An air cylinder's cushion is set by a small screw in each cover; please design that screw. Yearly need: 40,000.

Depths are from the cover's outer face. The hole is 11 mm wide to 15.5 mm, then M8 x 1 to 26.5, then 7 mm wide to 28. At 28.5 mm starts a 4 mm hole, whose edge is the seat. Air arrives from the side through a 3 mm hole centred at 25.5 mm, and leaves through the 4 mm hole.

The screw must shut the seat fully, and open it over at least two turns. Once the screw is in, three lugs are punched in the mouth; they reach down to 2.5 mm, leave 9.9 mm clear and must stop it from coming out. It has to seal the 11 mm bore at 10 bar and more, and keep its setting under vibration. The fitter uses a screwdriver. Expect -20 to 80 °C and damp air.

The lugs and the seat set the travel. The needle is 25.6 mm long: shut, its face is 5 mm deep, and it can rise 2.5 mm to the lugs, which is 2.5 turns. The 10.9 mm head can't pass their 9.9 mm opening.

The cone tapers from 5 to 2.5 mm, so the 4 mm seat meets it part way up. At 20° a side, one turn opens the gap by sin 20° x 1 = 0.34 mm. That is coarse for very heavy loads, but short. A 5 mm stem keeps the thread clear of the side hole.

The head has a groove, 8.5 mm at its floor and 2 mm wide, for an 8 x 1.5 O-ring. The bore squeezes the ring to 1.25 mm; it seals, and its friction holds the setting.

Free-cutting brass C360 resists damp and turns cleanly. Cone, thread and groove are cut in one chucking, and the 1.2 mm slot is sawn.

CAD program (CadQuery, mm):

```python
"""Cushion needle. The slotted face is z = 0."""

from math import radians, tan
import cadquery as cq

DRILL_POINT = 140
NEEDLE_BORE = 11
CHAMBER_D = 7
CHAMBER_L = 28
SEAT_D = 4
NEEDLE_D, NEEDLE_EDGE, NEEDLE_SUNK = 10.9, 0.2, 3.5
NEEDLE_HEAD_L, SLOT_W, SLOT_H = 6.5, 1.2, 1.6
NEEDLE_GROOVE_D = 8.5
NEEDLE_GROOVE_W = 2
NEEDLE_GROOVE_AT = 2.5
NEEDLE_THREAD = 8
NEEDLE_THREAD_L = 10
NEEDLE_LEAD = 0.6
NEEDLE_RELIEF_D = 6.5
NEEDLE_RELIEF_L = 2
STEM_D, TIP_D, CONE_ANGLE, NEEDLE_OPEN = 5, 2.5, 20, 1.5  # as drawn it stands 1.5 off its seat


def lean(length, angle):
    return length * tan(radians(angle))


def point(d):
    """Length of a drill's point."""
    return lean(d / 2, 90 - DRILL_POINT / 2)


SEAT_AT = CHAMBER_L + point(CHAMBER_D - SEAT_D)
NEEDLE_L = SEAT_AT - NEEDLE_SUNK - NEEDLE_OPEN + lean((SEAT_D - TIP_D) / 2, 90 - CONE_ANGLE)
CONE_L = lean((STEM_D - TIP_D) / 2, 90 - CONE_ANGLE)


def half_section(*points):
    """A closed profile through (diameter, z) points, to revolve about the z axis."""
    return cq.Workplane("XZ").polyline([(d / 2, z) for d, z in points]).close()


thread = NEEDLE_HEAD_L + NEEDLE_RELIEF_L
stem = thread + NEEDLE_THREAD_L
needle = half_section(
    (0, 0), (NEEDLE_D - 2 * NEEDLE_EDGE, 0), (NEEDLE_D, -NEEDLE_EDGE), (NEEDLE_D, -NEEDLE_HEAD_L),
    (NEEDLE_RELIEF_D, -NEEDLE_HEAD_L), (NEEDLE_RELIEF_D, -thread),
    (NEEDLE_THREAD, -thread), (NEEDLE_THREAD, NEEDLE_LEAD - stem), (NEEDLE_THREAD - 2 * NEEDLE_LEAD, -stem),
    (STEM_D, -stem), (STEM_D, CONE_L - NEEDLE_L), (TIP_D, -NEEDLE_L), (0, -NEEDLE_L),
).revolve(360, (0, 0, 0), (0, 1, 0))

groove = (
    cq.Workplane("XY", origin=(0, 0, -NEEDLE_GROOVE_AT - NEEDLE_GROOVE_W))
    .circle(NEEDLE_BORE / 2)
    .circle(NEEDLE_GROOVE_D / 2)
    .extrude(NEEDLE_GROOVE_W)
)
slot = cq.Workplane("XY").box(NEEDLE_BORE, SLOT_W, 2 * SLOT_H)

result = needle.cut(groove).cut(slot)
```
